Just above a robot arm's base, the first link ends in a bare machined neck, 180.4 mm in diameter and 12.5 mm high, which needs a neat bright trim that turns with it. Measured down from the neck's upper end, the fixed base begins at 13.1 mm and must not be touched; the base's rim is 194 mm across. The arm is already assembled when the trim goes on, so it can't be slipped over an end. The neck's metal may be tapped up to 9 mm deep. Hands and wet cloths pass over it daily, it carries no load, and 100 are needed a year.

Since nothing can be slipped over the arm, the trim has to open. A closed ring in two halves would show two joints; a single sprung strip shows one.

The strip is 5052-H32, 12 mm wide and 0.8 mm thick, cut flat and rolled to 182 mm outside. To pass the neck it opens to about 180 mm, which eases its radius from 91 to some 123 mm. That strains the surface by 0.12 %, or about 80 MPa if it bends evenly. The alloy stays elastic and closes again.

It covers the neck from its upper end and stops 1.1 mm short of the base. The ends leave a gap of 1.3 mm, so that length errors don't make them meet. One M2.5 screw 5° to each side of the gap holds the ends down. The outer edges are chamfered by 0.3 mm for hands and cloths, the two long ones and those across the ends. With the long ones alone, the sharp ends could scratch a hand or catch a cloth at the gap. The chamfers widen the gap to 1.9 mm at the surface.

The part in CadQuery (millimetres):

```python
"""Waist band. A strip that is sprung round the neck above the base to cover it.
z rises from its near edge, the lower one, which lies 12 mm below the neck's upper end."""

import cadquery as cq

BAND_T = 0.8
WAIST_R = 91
WAIST_W = 12
BAND_SCREW_ANGLE = 5
CLEAR = {2: 2.4, 2.5: 2.9, 3: 3.4, 4: 4.5, 5: 5.5, 6: 6.6, 8: 9, 10: 11}
EDGE_BREAK = 0.3  # on cut edges that a hand meets
BAND_OPENING = 0.8  # degrees between a band's ends

AXIS = (0, 0, 0), (0, 0, 1)

band = (
    cq.Workplane("XZ")
    .polyline([
        (WAIST_R - BAND_T, 0),
        (WAIST_R - EDGE_BREAK, 0),
        (WAIST_R, EDGE_BREAK),
        (WAIST_R, WAIST_W - EDGE_BREAK),
        (WAIST_R - EDGE_BREAK, WAIST_W),
        (WAIST_R - BAND_T, WAIST_W),
    ])
    .close()
    .revolve(360 - BAND_OPENING, (0, 0, 0), (0, 1, 0))
    .rotate(*AXIS, BAND_OPENING / 2)
)

for side in (-1, 1):  # chamfers the outer edges across the ends
    corner = (
        cq.Workplane("XY")
        .box(EDGE_BREAK, 4 * EDGE_BREAK, 2 * WAIST_W, centered=(False, True, True))
        .rotate(*AXIS, -45 * side)
        .translate((WAIST_R - EDGE_BREAK, 0, WAIST_W / 2))
        .rotate(*AXIS, side * BAND_OPENING / 2)
    )
    band = band.cut(corner)

screw_hole = (
    cq.Workplane("YZ", origin=(WAIST_R - 2 * BAND_T, 0, WAIST_W / 2))
    .circle(CLEAR[2.5] / 2)
    .extrude(2 * BAND_T)
)
for angle in (-BAND_SCREW_ANGLE, BAND_SCREW_ANGLE):
    band = band.cut(screw_hole.rotate(*AXIS, angle))

result = band
```
